- Slides radially in a gripper and carries the user's finger. Datum: slot floor, z 0, and the gripper's axis, jaw open; it moves 8.5 mm inward. Sizes in mm.
- Body: T slot, 18 × 4 below, 11.5 wide above, with 0.5 chamfers on the lower edges of the narrow part; top face at z 14.5, outside radius 42.5.
- Lever from below: rounded end 5.96 thick, 9.8 wide, 27.75 from the axis, centred at z 6 to 6.7. Its neck leans up to 17.5° either way.
- Cover: radius 18, top at z 19. A slot under it, 12 wide, has its roof at z 17 and ends 8.3 from the axis.
- Rod: along the axis, radius 7 above the slot floor. The cover's skirt around it has radius 8.2 and reaches down to z 6.
- Finger: M5 screw between two 3 mm dowels, 15 apart radially, centred 40 from the axis.
- Load: 280 N at a 60 mm finger's tip, or 1,650 N at the finger face if this jaw stalls alone.
- 1,500 a year, greased once.

A long finger tries to tip this jaw in its slot, so the foot has to be long, hard and close-fitting. I mill it from 16MnCr5 flat bar, case-harden it below the finger pad, grind the guide faces and notch, and nickel plate it. The metal around the dowel seats stays soft, so they can be reamed.

The foot is 17.6 × 3.91 mm and the shank 11.41 mm wide, which leaves 0.09 mm of play before coating. The jaw is 32.4 mm long in the middle. Its inner end is hollow, so the foot reaches further in on both sides of the centre.

The lever's notch is 6 mm wide and flares at the mouth for the leaning neck. It leaves 6.1 mm of shank above. If the whole stall moment of about 22 N m crossed there, bending would be 310 MPa. The finger face stands 19.5 mm up, half a millimetre above the cover.

CAD program (CadQuery, mm):

```python
"""Jaw. Origin on its underside, below the finger thread: 40 from the gripper's axis with the jaw open. x runs outward."""

import math
import cadquery as cq

BREAK = 0.3  # edge breaks and the lead-ins of holes
LEAD = 0.5  # chamfers on the foot's upper side edges
SEAT_LEAD = 0.2  # lead-ins where there is little room
JAW_PLAY = 0.09  # of the T slides; the coats take 0.04 of it
QUENCH_R = 0.5  # inside corners of hardened pieces
GRIND = 0.12  # left on hardened faces for the wheel
BODY_D = 85
NECK_W = 11.5
TEE_H = 4
TRAVEL = 8.5  # of each jaw, inward from open; play and give leave the rated 8 under load
PIVOT_X = 23.5
UPPER_BALL_D = 6
JAW_X, JAW_H, SHANK_H, PAD_L, END_R = 40, 19.5, 16.5, 20, 0.5
JAW_W, FOOT_W, FOOT_H = NECK_W - JAW_PLAY, 17.6, TEE_H - JAW_PLAY
JAW_L = 32.4  # along its middle; the inner end stays under the cover, and stops 0.8 short of it when closed
HEEL_ARC_R, HEEL_R = 11, 1  # that end is hollow, so that the foot reaches in beside the rod
TOE_X, TOE_Y, TOE_RUN = 8.7, 6.1, 2  # the foot's outer end is chamfered on top from here outward; the cut runs out in air
RELIEF_W, RELIEF_DEPTH, RUN_OUT = 0.8, 0.3, 0.3  # grinding relief over the foot, and the ledge where the wheel ends
NOTCH_X = PIVOT_X + TRAVEL / 2 - JAW_X
NOTCH_H, NOTCH_R, FLARE_H, FLARE_ANGLE = 10.4, 1, 3.5, 30  # seat of the lever's upper end
FINGER_THREAD_D, DOWEL_PITCH, DOWEL_PROUD = 5, 15, 5.5  # finger face: M5 between two ISO 8734 dowels
FINGER_THREAD_L, FINGER_DRILL_L = 9, 12
DOWEL_D = 3
DOWEL_L, DOWEL_SEAT_D = 12, 2.98  # pressed into a reamed seat, which in the jaw lies outside the case
SEAT_REAM_PAST, SEAT_DRILL_PAST = 0.5, 1.2  # room under a pressed dowel
PITCH = {3: 0.5, 4: 0.7, 5: 0.8}


def turned(profile):
    """The solid that a profile of (radius, height) sweeps about z."""
    return cq.Workplane("XZ").polyline(profile).close().revolve(360, (0, 0, 0), (0, 1, 0))


def point_length(d):
    """Height of a 118 degree drill point."""
    return d / 2 / math.tan(math.radians(59))


def drilled(*steps, lead=BREAK):
    """The room of a hole that runs down from z = 0: steps of (diameter, depth), a lead-in and a drill point."""
    r, z = steps[0][0] / 2, -lead
    profile = [(0, 0), (r + lead, 0)] if lead else [(0, 0)]
    for d, depth in steps:
        profile += [(d / 2, z), (d / 2, -depth)]
        z = -depth
    return turned(profile + [(0, z - point_length(steps[-1][0]))])


def dowel_seat(depth):
    return drilled((DOWEL_SEAT_D, depth + SEAT_REAM_PAST), (DOWEL_D - 0.2, depth + SEAT_DRILL_PAST), lead=SEAT_LEAD)


def jaw_layer(width, bottom, top, corner=HEEL_R, pad=False):
    """A layer of the jaw, or only of its pad: the outer end has the body's radius, and the inner end is hollow."""
    end = PAD_L / 2
    y = width / 2
    outer = end - BODY_D / 2 + math.sqrt((BODY_D / 2) ** 2 - y**2)
    heel = end - JAW_L - HEEL_ARC_R
    start = -end if pad else heel + math.sqrt(HEEL_ARC_R**2 - y**2)
    plan = (
        cq.Workplane("XY", origin=(0, 0, bottom))
        .moveTo(start, -y)
        .lineTo(outer, -y)
        .threePointArc((end, 0), (outer, y))
        .lineTo(start, y)
    )
    if not pad:
        plan = plan.threePointArc((end - JAW_L, 0), (start, -y))
    layer = plan.close().extrude(top - bottom)
    if corner and not pad:
        layer = layer.edges("|Z").edges("<X").fillet(corner)
    return layer.edges("|Z").edges(">X").fillet(END_R)


flare = FLARE_H * math.tan(math.radians(FLARE_ANGLE))
half = UPPER_BALL_D / 2

jaw = (
    jaw_layer(FOOT_W, 0, FOOT_H)
    .faces("<Z").edges().chamfer(BREAK)
    .union(jaw_layer(JAW_W + 2 * RUN_OUT, FOOT_H, FOOT_H + GRIND, corner=0))
    .union(jaw_layer(JAW_W, FOOT_H, SHANK_H))
    .union(jaw_layer(JAW_W, SHANK_H, JAW_H, pad=True))
)
jaw = jaw.edges("|Y").edges("<Z").fillet(QUENCH_R)
jaw = jaw.faces(">Z").edges().chamfer(BREAK)

for side in (1, -1):
    y = side * FOOT_W / 2
    edge_lead = (
        cq.Workplane("YZ")
        .polyline([(y, FOOT_H), (y - side * LEAD, FOOT_H), (y, FOOT_H - LEAD)])
        .close()
        .extrude(JAW_L, both=True)
    )
    relief = (
        cq.Workplane("YZ")
        .center(side * JAW_W / 2, FOOT_H + GRIND + RELIEF_W / 2)
        .rect(2 * RELIEF_DEPTH, RELIEF_W)
        .extrude(JAW_L, both=True)
    )
    toe = (
        cq.Workplane("XZ", origin=(TOE_X, -side * TOE_Y, FOOT_H))
        .polyline([(0, 0), (TOE_RUN, -TOE_RUN), (TOE_RUN, 0)])
        .close()
        .extrude(side * FOOT_W)
    )
    jaw = jaw.cut(edge_lead).cut(relief).cut(toe)

notch = (
    cq.Workplane("XZ", origin=(NOTCH_X, 0, 0))
    .polyline([(half + flare, 0), (half, FLARE_H), (half, NOTCH_H), (-half, NOTCH_H), (-half, FLARE_H), (-half - flare, 0)])
    .close()
    .extrude(FOOT_W, both=True)
    .edges("|Y").edges(">Z").fillet(NOTCH_R)
)
jaw = jaw.cut(notch)

finger_thread = drilled(
    (FINGER_THREAD_D, FINGER_THREAD_L), (FINGER_THREAD_D - PITCH[FINGER_THREAD_D], FINGER_DRILL_L), lead=0
)
jaw = jaw.cut(finger_thread.translate((0, 0, JAW_H)))
for x in (-DOWEL_PITCH / 2, DOWEL_PITCH / 2):
    jaw = jaw.cut(dowel_seat(DOWEL_L - DOWEL_PROUD).translate((x, 0, JAW_H)))

result = jaw
```
